Behind a vacuum pump's rear plate, a small pump driven by the shaft's tail feeds the bearings with oil. Its body is wanted, 3,000 a year. From the shaft's centre, y up and x to the left as one faces the cover: the tail is 19.96 mm across and stands 12.85 mm out of the plate's ground face. Across its outer end slides a laminate blade 22.94 mm long, 3.92 mm thick and 7.92 mm wide, with round ends. A flat steel cover closes the outside and lets oil in at (-23, 4.5). Oil must leave into the plate at (14, 17) and (28, 17), where valves follow. The plate has 5 mm dowels at (±27, -10), and M5 screws at (-20, 18) and (20, -18). It runs in oil at up to 1,720 rpm, clockwise as one faces the cover.

The blade always passes through the shaft's centre, so the chamber must offer nearly the same width at every angle. A 23 mm bore set 1.45 mm below the shaft is only 22.82 mm wide there, and the 22.94 mm blade would jam. It is therefore bored twice, 0.11 mm to either side, which opens that width to 23.04 mm. At 8 mm depth it moves about 1.3 cm³ a turn.

The body is milled from cast iron bar, 70 x 50 x 13 mm, with chamber, shaft hole and dowel holes cut in one set-up, as the running gaps depend on them. The shaft hole is 20.08 mm, so the bearings carry the shaft and not the body.

Ports and gallery are 4 mm deep channels in the cover's side, and 3 mm drillings lead on to the plate. The second dowel hole is a 6 x 5 mm slot, so small errors in spacing do not bind.

CAD program (CadQuery, mm):

```python
"""Oil pump body. Its origin is the shaft's centre on the plate's face, z toward the plate; the cover's side lies at z = -13."""

import math
import cadquery as cq

SMALL_DOWEL = (5, 16)
DOWEL_SLOT = (6, SMALL_DOWEL[0])  # along the dowels' line: the second dowel only keeps the body from turning
GAP = 0.04
JOURNAL = 20
OIL_PUMP = (70, 50)
OIL_PUMP_T = 13
OIL_PUMP_R = 8
OIL_BORE, OIL_OFFSET, BLADE = 23, 1.45, (4, 22.94, 8)
OIL_BORES = [(x, -OIL_OFFSET) for x in (-0.11, 0.11)]  # bored twice, so that the blade spans it at every angle
OIL_PUMP_SCREWS, OIL_PUMP_DOWELS = [(-20, 18), (20, -18)], [(-27, -10), (27, -10)]
PICKUP = (-23, 4.5)
OIL_PORT_W = 8
FEED_X = 14
RELIEF_X = 28
GALLERY_Y = 17
GALLERY_W = 4
OIL_PORTS = [PICKUP, (RELIEF_X - 2, PICKUP[1])]
GALLERY = [(RELIEF_X - 4, PICKUP[1]), (RELIEF_X, GALLERY_Y), (FEED_X, GALLERY_Y)]
SEAT_D = 3
CENTRE = [(0, 0)]


def channel(z, a, b, width, height):
    """A round-ended channel between two points."""
    dx, dy = b[0] - a[0], b[1] - a[1]
    return (
        cq.Workplane("XY", origin=((a[0] + b[0]) / 2, (a[1] + b[1]) / 2, z))
        .slot2D(math.hypot(dx, dy) + width, width, math.degrees(math.atan2(dy, dx)))
        .extrude(height)
    )


base = cq.Workplane("XY", origin=(0, 0, -OIL_PUMP_T))

body = (
    cq.Workplane("XY", origin=(0, 0, -OIL_PUMP_T))
    .box(*OIL_PUMP, OIL_PUMP_T, centered=(True, True, False))
    .edges("|Z")
    .fillet(OIL_PUMP_R)
)

for path, width in ((OIL_PORTS, OIL_PORT_W), (GALLERY, GALLERY_W)):
    for a, b in zip(path, path[1:]):
        body = body.cut(channel(-OIL_PUMP_T, a, b, width, GALLERY_W))

for at in OIL_BORES:
    body = body.copyWorkplane(base).pushPoints([at]).circle(OIL_BORE / 2).cutBlind(BLADE[2])

for d, points in (
    (JOURNAL + 2 * GAP, CENTRE),
    (SMALL_DOWEL[0], OIL_PUMP_DOWELS[:1]),
    (5.5, OIL_PUMP_SCREWS),
    (SEAT_D, GALLERY[1:]),
):
    body = body.copyWorkplane(base).pushPoints(points).circle(d / 2).cutBlind(OIL_PUMP_T)

body = body.copyWorkplane(base).pushPoints(OIL_PUMP_DOWELS[1:]).slot2D(*DOWEL_SLOT).cutBlind(OIL_PUMP_T)

result = body
```
